The toy wakes when water joins two electrodes, one in each flank. This part is one of them: it carries a sensing current of microamperes from the water to the board and seals its own hole at 1 m depth. We want no wire and no soldering.

Measured outwards from the fish's middle plane: the board, 0.8 thick, ends at 5.7 in a notch 3.4 wide, with a bare copper land on both faces at 4.5. The flank has a round hole of 2.2 mm, whose outer end is about 8.5 out, level with the board's middle. Inside, a floor and a rib stand 2.8 apart, centred on the board. The electrode is pushed on the board first; then the shell closes over it sideways. A million a year, in soapy water and small fingers' reach.

Rubber that conducts can be contact, seal and spring at once, so I use carbon-filled silicone, pressed in a mould that parts at the shoulder, clear of the sealing plug.

The plug is 2.6 mm across and 2.1 long. In the 2.2 hole it is squeezed by 0.4, which seals without glue. Its outer edge is rounded by 0.5, so it finds the hole as the shell closes.

Behind the shoulder is a fork, 2.8 mm square and 2.9 long, which fills the space between floor and rib; they keep its jaws from spreading. The slot is 0.9 high and clears the board. On the board's faces only a bead on each jaw, of 0.5 radius, touches: the beads stand 0.4 apart, so each is pressed 0.2 on its land.

The model, in CadQuery:

```python
"""Electrode. A plug along +Z on a fork, whose shoulder lies at z = 0."""

import cadquery as cq

play = 0.1  # by which the slot is higher than the board is thick, both sides together
cell_h = 5.4
belly_z = -9.2  # underside of the body at the battery cover, from the fish's axis; the heights below build on it
well_wall = 1
leaf_room = 1.3
cell_drop = 0.1
cell_z = belly_z - cell_drop
stack_z = cell_z + 2 * cell_h
ceiling_z = stack_z + leaf_room
roof_z = ceiling_z + well_wall
board_w = 12.4
board_t = 0.8
notch_depth = 0.5
electrode_y = 8.9
electrode_z = 5.2
electrode_d = 2.6
fork_l, fork_w, fork_y, bead_y, bead_r = 2.9, 2.8, 6.8, 4.5, 0.5
fork_h = 2 * (electrode_z - roof_z)  # the fork fills the space between floor (at roof_z) and rib
bead_grip = 0.2

electrode = (
    cq.Workplane("XY")
    .rect(fork_w, fork_h)
    .extrude(-fork_l)
    .edges("|Z")
    .fillet(0.3)
    .faces(">Z")
    .workplane(origin=(0, 0, 0))
    .circle(electrode_d / 2)
    .extrude(electrode_y - fork_y)
    .faces(">Z")
    .edges()
    .fillet(0.5)
)

# the slot clears the board's bare edge; a bead on each jaw is squeezed on its land with over 1 N
beads = (
    cq.Workplane("YZ", origin=(0, 0, bead_y - fork_y))
    .rarray(board_t + 2 * (bead_r - bead_grip), 1, 2, 1)
    .circle(bead_r)
    .extrude(fork_w, both=True)
)
slot = (
    cq.Workplane("YZ")
    .center(0, board_w / 2 - notch_depth - fork_y - fork_l / 2)
    .rect(board_t + play, fork_l)
    .extrude(fork_w, both=True)
    .cut(beads)
)

result = electrode.cut(slot)
```
